This disposable part carries up to 10 mL of liquid below a hand-held air-displacement pipette. We need 2,000,000 a year.

- Distances run from the pipette's nose. Its cone is 15.0 mm across there, widening 0.07 mm per mm, ±0.1 mm on diameter.
- Seal and hold on that cone after a push of at most 30 N, also with 1 N sideways at the point.
- Release with at most 25 N from a sleeve of 19 mm bore, resting at 30 mm and stroking 8 mm towards the nose.
- Keep 15 mm of air between 10 mL and the nose. Draw 10 mL of water in 3 s.
- Hang in a 17.5 mm rack hole and take the 30 N there.
- Enter a 14.5 mm bore by 50 mm.
- At most 170 mm long and 5 g.
- Show the liquid level; add no dye or lubricant.
- Survive ethanol, bleach and 121 °C steam, unmounted.

Steam, bleach and a visible level point to natural medical polypropylene, injection moulded in one shot. A 0.65 mm wall keeps the mass near 4.3 g.

A long matching socket would need too much force to stretch, so a single 0.18 mm bead seals on plain wall. Stretched 0.08 mm by the cone, it takes about 26 N to mount and 18 N to release, with friction assumed at 0.2. A guide 19 mm nearer the mouth carries the side push with the bead.

The barrel narrows only by its 0.5 degree draft, then a 65 mm cone runs to a 2.5 mm orifice. A straight cone would leave too little air above 10 mL; this shape leaves about 25 mm.

Eighteen ribs end at 19.7 mm across, giving a 1.1 mm shoulder a side on the rack without a thick collar or mould slides. The 20.8 mm rim gives the sleeve 0.9 mm a side to push on.

The model, in CadQuery:

```python
"""Tip, standing on its mouth. Heights run from the mouth's face; the seated pipette's nose is at about 26 mm."""

from math import radians, tan
import cadquery as cq

LENGTH = 150
WALL = 0.65  # of barrel and cone
RIM_D, RIM_TOP_D, RIM_H = 20.8, 20.4, 4
MOUTH_D = 18.7
LEAD_IN_D, LEAD_IN_Z = 18.4, 3  # where the funnel begins
COLLAR_D, COLLAR_H = 17.2, 20.5
FLARE_D, WAIST_D, WAIST_Z = 18.8, 17.7, 12  # between the ribs the wall flares from the waist down to the rim
RIBS, RIB_W, RIB_END_D = 18, 1.3, 19.7
RIB_DRAFT, RIB_ROOT_R, RIM_ROOT_R, BARREL_ROOT_R = 0.5, 0.2, 0.3, 0.15
BARREL_D, DRAFT = 16.8, 0.5  # the least draft that frees the barrel, outside and in
CONE_Z, END_D = 85, 4.2
MARK_Z = 42  # a fine raised ring here, and one where the cone begins
MARK_H, MARK_R = 0.05, 0.15
ORIFICE_D, NOZZLE_L = 2.5, 3  # the bore closes to the orifice over this length
BLEND_R = 1.5  # at the bends of the bore and the feet of the bead
TAPER = 0.07
BEAD_Z, BEAD_H, BEAD_R = 24, 0.18, 3  # the air seal, on the plain thin wall past the ribs' ends
PRESS = 0.08  # of the bead on the seated cone's diameter
GUIDE_Z, GUIDE_PLAY = 5, 0.03  # the funnel's end clears the seated cone's diameter and takes side pushes
STEP_Z = 13.5  # a fine step inside, between the guide's taper and the throat's
STEP = 0.05


def barrel_d(z):
    """The barrel's outside diameter at a height."""
    return BARREL_D - 2 * tan(radians(DRAFT)) * (z - COLLAR_H)


CONE_D = barrel_d(CONE_Z)
NOZZLE_D = END_D + (CONE_D - END_D) * NOZZLE_L / (LENGTH - CONE_Z) - 2 * WALL
THROAT_D = BARREL_D - 2 * WALL
STEP_D = THROAT_D + TAPER * (COLLAR_H - STEP_Z)
SEAL_D = barrel_d(BEAD_Z) - 2 * (WALL + BEAD_H)
GUIDE_D = SEAL_D + PRESS + TAPER * (BEAD_Z - GUIDE_Z) + GUIDE_PLAY


def half_section(*rings):
    """The face between the axis and a row of (diameter, height), to revolve."""
    start = (0, rings[0][1])
    return cq.Sketch().polygon([start, *[(d / 2, z) for d, z in rings], (0, rings[-1][1]), start])


def bore():
    """The room inside the tip: funnel, guide, socket, sealing bead, barrel, cone and orifice."""
    profile = (
        half_section((MOUTH_D, 0), (LEAD_IN_D, LEAD_IN_Z), (GUIDE_D, GUIDE_Z),
                     (STEP_D + 2 * STEP, STEP_Z - STEP), (STEP_D, STEP_Z), (THROAT_D, COLLAR_H),
                     (CONE_D - 2 * WALL, CONE_Z), (NOZZLE_D, LENGTH - NOZZLE_L), (ORIFICE_D, LENGTH))
        .push([(SEAL_D / 2 + BEAD_R, BEAD_Z)])
        .circle(BEAD_R, mode="s")
        .reset()
        .vertices()
        .filter(lambda v: all(abs(v.Y - z) > 2 * STEP for z in (0, STEP_Z, LENGTH)))
        .fillet(BLEND_R)
    )
    return cq.Workplane("XZ").placeSketch(profile).revolve()


# Collar: wall and ribs stand on an oversize rim, and are rounded at their roots
collar = (
    half_section((2 * RIM_D, 0), (2 * RIM_D, RIM_H), (FLARE_D, RIM_H), (WAIST_D, WAIST_Z), (COLLAR_D, COLLAR_H))
    .vertices(cq.selectors.NearestToPointSelector((FLARE_D / 2, RIM_H, 0)))
    .fillet(RIM_ROOT_R)
)
ribs = (
    cq.Workplane("XY", origin=(0, 0, RIM_H))
    .polarArray(FLARE_D / 2, -90, 360, RIBS)
    .rect(RIM_D - THROAT_D, RIB_W)
    .extrude(COLLAR_H - RIM_H, taper=RIB_DRAFT)
)
tip = (
    cq.Workplane("XZ")
    .placeSketch(collar)
    .revolve()
    .union(ribs)
    .edges("not(%LINE or %CIRCLE)")  # where the ribs' flanks meet the round wall
    .fillet(RIB_ROOT_R)
)

# Outside of the rim and crests of the ribs
outside = half_section((RIM_D, 0), (RIM_TOP_D, RIM_H), (RIB_END_D, COLLAR_H))
tip = tip.intersect(cq.Workplane("XZ").placeSketch(outside).revolve())

# Barrel, cone and ring marks
barrel = (
    half_section((BARREL_D, COLLAR_H), (CONE_D, CONE_Z), (END_D, LENGTH))
    .push([(barrel_d(z) / 2 + MARK_H - MARK_R, z) for z in (MARK_Z, CONE_Z)])
    .circle(MARK_R)
    .reset()
    .clean()
)
tip = (
    tip.union(cq.Workplane("XZ").placeSketch(barrel).revolve())
    .edges(cq.selectors.NearestToPointSelector((0, 0, COLLAR_H)))
    .fillet(BARREL_ROOT_R)
    .cut(bore())
)

result = tip
```
